We need one piece at the tail of a quadcopter to hold three antennas. It sits on a deck, under a roof 21 mm higher, and can use the two 5 mm round standoffs between them, 25 mm apart. Measure from midway between these, at deck level.

Two video antennas have 3.6 mm stalks with a thin lead at the foot. Their feet belong 6.5 mm to each side, 4 mm aft and 10 mm up. They point up, 34 degrees outward, with a 26 degree lean aft. In a crash they should fold, not snap. The receiver's antenna is a rod, 3.2 mm thick and 50 mm long, lying crosswise 9 mm aft at deck level, with its lead leaving upward from the middle. The deck ends 4.5 mm aft, and the roof 4 mm aft.

Propeller tips sweep past 25 mm from the centreline, from 17 mm up. Our printers can't run rubbery plastics. 600 a year.

Antennas that fold and come back need a soft holder, so it is TPU, and it has to be moulded. The outer upright faces have 0.75° of draft.

Two 8 mm sleeves slide over the standoffs. Their bores are 4.7 mm, so they grip without screws. A tower beside each sleeve carries a video antenna in a socket 11 mm deep, bored 3.3 mm to grip the 3.6 mm stalk. The sockets lean two ways, which would need angled cores in the mould, so they are drilled afterwards. A 2.6 mm hole through each floor lets the lead out, and a hollow in the tower's foot thins the soft plastic there.

The receiver's antenna lies under a crossbar, 45 mm long and 7 mm high, in a groove open below. The bar is behind the deck's edge, so the rod goes in from underneath and two cable ties can pass right round. At 7 mm the bar stays well below the propeller tips.

CAD program (build123d, mm):

```python
"""Tail holder. Each tower's socket grips an antenna's stalk, and lets it fold in a crash; the lead leaves through its floor.
The point midway between the standoffs, at deck level, is (0, 60, 13) here; +y is aft and +z is up."""

import math
from build123d import *

ARM_T, PLATE_T, BAY_H = 5, 2, 21
ARM_Z = 6  # underside of the quadcopter's arms, above the ground
ARM_TOP = ARM_Z + ARM_T
DECK_Z = ARM_TOP + PLATE_T
TAIL_POST = (12.5, 60)
POST_D = 5
ANTENNA_FOOT = (6.5, 64, 23)
ANTENNA_SPREAD = 34
ANTENNA_LEAN = 26
STALK_D = 3.6
SOCKET_W, SOCKET_H, SOCKET_L, SOCKET_GRIP, SLEEVE_D, SLEEVE_GRIP, HOLDER_DRAFT = 7, 7, 11, 0.3, 8, 0.3, 0.75
TOWER, TOWER_CORE = (13, 7.4), (8, 3.6, 7)  # under each socket, and the hollow in its foot
DIPOLE_D = 3.2
DIPOLE_L = 50
DIPOLE_TIE = 20
DIPOLE_Y, DIPOLE_Z = 69, DECK_Z + DIPOLE_D / 2
FEED_HOLE = 2.6
BELOW, ABOVE = (Align.CENTER, Align.CENTER, Align.MAX), (Align.CENTER, Align.CENTER, Align.MIN)


def sin(angle):
    return math.sin(math.radians(angle))


def cos(angle):
    return math.cos(math.radians(angle))


def antenna_frame(side):
    x, y, z = ANTENNA_FOOT
    way = (side * sin(ANTENNA_SPREAD), cos(ANTENNA_SPREAD) * sin(ANTENNA_LEAN), cos(ANTENNA_SPREAD) * cos(ANTENNA_LEAN))
    return Plane((side * x, y, z), (way[1], -way[0], 0), way)


def tower_foot(side):
    """The middle of a tower's footprint, with x the way that its antenna leans."""
    socket = antenna_frame(side)
    return Location((socket.origin.X, socket.origin.Y, DECK_Z), (0, 0, math.degrees(math.atan2(socket.z_dir.Y, socket.z_dir.X)))) * Pos(4, 0)


def tail_moulding():
    """Soft TPU: two sleeves that grip the rear standoffs, a tower for each video antenna, and a cradle for the receiver's."""
    floor, ridge = Plane.XY.offset(DECK_Z), DIPOLE_D / 2
    with BuildPart() as tower:
        socket = antenna_frame(1)
        with BuildSketch(Plane(tower_foot(1))):
            RectangleRounded(*TOWER, 1)
        extrude(amount=BAY_H, taper=HOLDER_DRAFT)
        split(bisect_by=socket.offset(SOCKET_L), keep=Keep.BOTTOM)
        split(bisect_by=Plane(socket.origin, z_dir=-socket.y_dir).offset(SOCKET_H / 2), keep=Keep.BOTTOM)
    with BuildPart() as piece:
        add(tower.part)
        with Locations((*TAIL_POST, DECK_Z)):
            Cone(SLEEVE_D / 2, SLEEVE_D / 2 - BAY_H * sin(HOLDER_DRAFT), BAY_H, align=ABOVE)
            Cylinder((POST_D - SLEEVE_GRIP) / 2, BAY_H, align=ABOVE, mode=Mode.SUBTRACT)
        mirror(about=Plane.YZ)
        with BuildSketch(floor):
            with Locations((0, DIPOLE_Y)):
                Rectangle(2 * DIPOLE_TIE + 5, SOCKET_W)
        extrude(amount=SOCKET_H, taper=HOLDER_DRAFT)
        for side in (1, -1):
            with BuildSketch(Plane(tower_foot(side))):
                SlotOverall(*TOWER_CORE[:2])
            extrude(amount=TOWER_CORE[2], taper=HOLDER_DRAFT, mode=Mode.SUBTRACT)
        with BuildSketch(Plane.YZ):  # groove, open below
            with Locations((DIPOLE_Y, DIPOLE_Z)):
                Circle(ridge)
                Polygon((-ridge, 0), (-ridge - 0.05, -ridge), (ridge + 0.05, -ridge), (ridge, 0), align=None)
        extrude(amount=DIPOLE_L / 2, both=True, mode=Mode.SUBTRACT)
        with Locations((0, DIPOLE_Y, DIPOLE_Z)):
            Cylinder(FEED_HOLE / 2, SOCKET_H, align=ABOVE, mode=Mode.SUBTRACT)
    return piece.part


moulding, bore = tail_moulding(), (STALK_D - SOCKET_GRIP) / 2
with BuildPart() as piece:
    add(moulding)
    with Locations(antenna_frame(1), antenna_frame(-1)):
        Cylinder(bore, SOCKET_L + 1, align=ABOVE, mode=Mode.SUBTRACT)
        Cone(0, bore, 0.6 * bore, align=BELOW, mode=Mode.SUBTRACT)
        Cylinder(FEED_HOLE / 2, 6, align=BELOW, mode=Mode.SUBTRACT)

result = piece.part
```
